A calf strap pulls the wearer's lower leg into a brace. On the outer side it needs an anchor on the metal block under the knee.

Datum: outer end of the block's lock screw; u toward the leg, y backward, z up.

- Block: u = 5 to 20, y = ±21.5, z = −26 to 10. The lock screw stands out from its outer face to u = 0 and is turned by a key from outside. A 14 mm boss round the screw rises to u = 2, and a 3 mm cable runs up the same face at y = −11.
- An M3 thread in the block's rear side, at u = 13, z = −8.
- Calf strap: 35 mm webbing that starts behind the block at u = 6, y = 32, slants back to u = 50, y = 68, and crosses behind the calf from there. It can be sewn to.
- Load: 40 Nm at the knee over 0.13 m is 300 N, about 150 N forward at each end of the strap. The strap slants there, 39° off the line across the calf, so its pull is 150 / sin 39° = 240 N.
- Soft against clothing; 23 a year.

Webbing can wrap the block and needs no bracket. At 35 mm it matches the calf strap and fits the block's 36 mm height.

The strip starts at the rear outer corner, goes once round the block, passes over its own start and runs back toward the calf. Pulling the strap tightens the turn, but doesn't pinch the start, as the strip crosses only its cut end. With a friction of 0.2 the four corners, 321° in all, leave 240 / e^(0.2 × 5.6) = 78 N there. One M3 screw through the rear side holds that, and keeps the strap from sliding down. Its hole in the webbing is to be pull-tested at 240 N, the load without friction, before the strap is worn.

With nothing between it and the block's outer face, the strip would come down on the cable with up to about 90 N when pulled tight. So a 5 mm pad, printed in PA12, fills the space under it. A groove 4 mm wide and deep leaves the cable free, and a 15 mm hole clears the boss and the key. The two edges that the strip bends round are rounded to 1.5 mm. The pad is glued to the strip along the outer face only, so that both go on as one piece. The strip's start stays unglued, as the turn must open to go round the block. No strength is asked of the glue: the strip's turn holds the pad on the face, and the boss keeps it from sliding.

It then curves behind the leg and lies against the calf strap's outer face. The long lap leaves room for box stitching, which spreads the load over many threads.

A 9 mm hole lets the key reach the lock screw, so the length can be changed with the strap in place. Beside it 26 mm of webbing remain: 240 / (26 × 1.5) = 6.2 MPa. The laser seals the edges and the hole against fraying.

The part in OpenSCAD (millimetres):

```openscad
/* Outer keeper. Drawn from the knee axis: the brief's datum, the lock screw's outer end, is at x = -106, y = 0, z = -124, and x runs as u. */

$fn = 96;
eps = 0.01;

MID_X = -6.5;  // the plane half-way between the uprights
CLEAR_3 = 3.4;  // ISO 273 clearance hole
OUTPUT_X = -101;  // the block's outer face
WEB_T = 1.5;
FOLD = 2.25;  // radius of a strap's middle round a loop
SEAM = 0.4;  // between two layers that are sewn or hooked together
BAR_T = 8;
OUTER_BAR_W = 28;
BAR_PLAY = 0.1;
BAR_X = 86.5;  // each upright's middle from MID_X, where it slides
MOUTH_Z = -150;
CAP_H = 36;
CAP_T = 3;
CAP_FLANGE = 7.5;
LOCK_Z = -124;
CAP_SCREW_Z = [MOUTH_Z + 6, MOUTH_Z + CAP_H - 6];
KEEPER_Z = [-150, -115];
CALF_BACK = [-56, 68, 44];
KEEPER_LAP = 18;
KEEPER_PAD_T = 5;
PAD_GROOVE = [-11, 4, 4];  // the groove's middle, width and depth, for the 3 mm cable
PAD_HOLE = 15;  // the hole clears the 14 mm boss

half = OUTER_BAR_W / 2 + CAP_FLANGE;
top = OUTPUT_X - KEEPER_PAD_T;

// Once round a socket's mouth, then backward. It is box-stitched along the calf strap over 70.
// Corners are [x, y, radius]; every bend turns right, and both ends run along x.
near = MID_X - (BAR_X - BAR_T / 2 - BAR_PLAY - CAP_T - WEB_T / 2);
far = top - WEB_T / 2;
mid = half + WEB_T / 2;
keeper_path = [
    [far + WEB_T / 2 + SEAM, mid, 0],
    [near, mid, FOLD],
    [near, -mid, FOLD],
    [far, -mid, FOLD],
    [far, mid + 6, 8],
    [CALF_BACK[0] - 0.5, CALF_BACK[1] + WEB_T, CALF_BACK[2] + WEB_T],
    [CALF_BACK[0] + KEEPER_LAP, CALF_BACK[1] + WEB_T, 0]
];

function heading(a, b) = atan2(b[1] - a[1], b[0] - a[0]);

function arc(centre, r, start, turn, steps = 24) =
    [for (i = [0 : steps])
        centre + r * [cos(start + turn * i / steps), sin(start + turn * i / steps)]];

// The arc round corner b, so far to the left of the path.
function bend(a, b, c, left) =
    let (h = heading(a, b),
         turn = -((h - heading(b, c) + 360) % 360),
         inward = h + turn / 2 - 90,
         centre = [b[0], b[1]] + b[2] / cos(turn / 2) * [cos(inward), sin(inward)])
    arc(centre, b[2] + left, h + 90, turn);

// A line beside the path, so far to its left.
function beside(path, left) =
    let (last = len(path) - 1)
    concat(
        [[path[0][0], path[0][1] + left]],
        [for (k = [1 : last - 1]) each bend(path[k - 1], path[k], path[k + 1], left)],
        [[path[last][0], path[last][1] + left]]
    );

function reversed(points) = [for (i = [len(points) - 1 : -1 : 0]) points[i]];

// A strap or sheet of one width, bent along a path.
module strip(path, thickness) {
    polygon(concat(beside(path, thickness / 2), reversed(beside(path, -thickness / 2))));
}

// The pad runs slightly into the strip where the two are joined.
module pad() {
    middle = PAD_GROOVE[0];
    wide = PAD_GROOVE[1];
    deep = PAD_GROOVE[2];
    r = FOLD - WEB_T / 2;
    polygon(concat(
        [
            [OUTPUT_X, -half - eps],
            [OUTPUT_X, middle - wide / 2],
            [OUTPUT_X - deep, middle - wide / 2],
            [OUTPUT_X - deep, middle + wide / 2],
            [OUTPUT_X, middle + wide / 2],
            [OUTPUT_X, half + eps],
            [top + r, half + eps]
        ],
        arc([top + r, half - r], r, 90, 90),
        [[top - eps, half - r], [top - eps, -half - eps]]
    ));
}

// The end of the lock screw, with z pointing outward.
module lock_seat() {
    translate([MID_X - (BAR_X + BAR_T / 2 + 9), 0, LOCK_Z])
        rotate([0, -90, 0])
            children();
}

module keeper_seat() {
    translate([MID_X - BAR_X, half, (CAP_SCREW_Z[0] + CAP_SCREW_Z[1]) / 2])
        rotate([-90, 0, 0])
            children();
}

difference() {
    translate([0, 0, KEEPER_Z[0]])
        linear_extrude(height = KEEPER_Z[1] - KEEPER_Z[0])
            union() {
                strip(keeper_path, WEB_T);
                pad();  // of PA12, glued to the strip along the outer face only, but drawn in one with it and its start
            }

    // in the pad alone, for the boss
    lock_seat()
        translate([0, 0, -KEEPER_PAD_T - 1])
            cylinder(d = PAD_HOLE, h = KEEPER_PAD_T + 1);

    // for the key
    lock_seat()
        translate([0, 0, -6])
            cylinder(d = 9, h = 12);

    keeper_seat()
        translate([0, 0, -eps])
            cylinder(d = CLEAR_3, h = WEB_T + 2 * eps);
}
```
